Behind the removable front panel of an arc-chute hood, two identical liners lie one on the other and hold the front edges of the barriers between the poles. They share a space 4 deep between the panel, 462 wide x 357 high, and the barriers' shoulders. From the panel's centreline and lower edge, M6 panel screws pass at 213 each side, 93 up; bolt heads 10 across flats stand 2.5 into the space from behind at 208 each side, 165 up; and barrier tenons, 3 thick x 30 high and 3.8 long, enter at 70 each side, centred 210 and 300 up. Hot, sooty gas from arcs at 600 V can reach the sheets, which come off with the panel at each service; 1200 are needed a year.

The liners let the barriers be held at the front without any slot through the outer panel. Each is routed from 2 mm GPO-3, which insulates and resists tracking when soot settles on it; two fill the 4 mm space. A router needs no die for 1200 plain sheets a year.

The outline is the panel's own, 462 x 357, so no edge is left bare. Four upright slots, 3.3 wide and 32.3 long with round ends, take the tenons. They keep the barriers' front edges from bowing toward the next pole, and the tenons stop 0.2 short of the panel.

Holes of 14 clear the bolt heads, which are 11.5 over their corners. Both sheets need them, because the heads stand in by 2.5 and one sheet is only 2 thick. The panel screws pass 6.6 holes.

The model, in FreeCAD:

```python
"""Panel liner. Its lower edge lies at z = 385, so each z here is 385 more than the height above that edge."""

import FreeCAD as App
import Part
from FreeCAD import Vector


def pair(u, v):
    return [(-u, v), (u, v)]


CLEAR = {3: 3.4, 4: 4.5, 5: 5.5, 6: 6.6, 8: 9, 10: 11}  # ISO 273 medium
PITCH = 140
SHEET = 3
HOOD_TOP = 742
PANEL_W = 462
PANEL_FOOT = 385
PANEL_SCREW = (213, 478)
LINER_T = 2
TENONS = (595, 685)
TENON = 30
CHUTE_RAIL_Z = 550
CHUTE_RAIL_BOLT = 208


def holes(places, d):
    return [Part.makeCylinder(d / 2, LINER_T, Vector(u, 0, v), Vector(0, 1, 0)) for u, v in places]


def mortise(u, v):
    r = (SHEET + 0.3) / 2
    top = v + (TENON - 1) / 2
    bottom = v - (TENON - 1) / 2
    a, b = Vector(u + r, 0, top), Vector(u - r, 0, top)
    c, d = Vector(u - r, 0, bottom), Vector(u + r, 0, bottom)
    wire = Part.Wire([
        Part.Arc(a, Vector(u, 0, top + r), b).toShape(),
        Part.LineSegment(b, c).toShape(),
        Part.Arc(c, Vector(u, 0, bottom - r), d).toShape(),
        Part.LineSegment(d, a).toShape(),
    ])
    return Part.Face(wire).extrude(Vector(0, LINER_T, 0))


def mortises():
    return [mortise(u, v) for z in TENONS for u, v in pair(PITCH / 2, z)]


liner = Part.makeBox(PANEL_W, LINER_T, HOOD_TOP - PANEL_FOOT, Vector(-PANEL_W / 2, 0, PANEL_FOOT))
cuts = holes(pair(*PANEL_SCREW), CLEAR[6])
cuts += holes(pair(CHUTE_RAIL_BOLT, CHUTE_RAIL_Z), 14)  # the heads of the chute rail's bolts lie in these
cuts += mortises()
liner = liner.cut(cuts)

result = liner
Part.show(result)
```
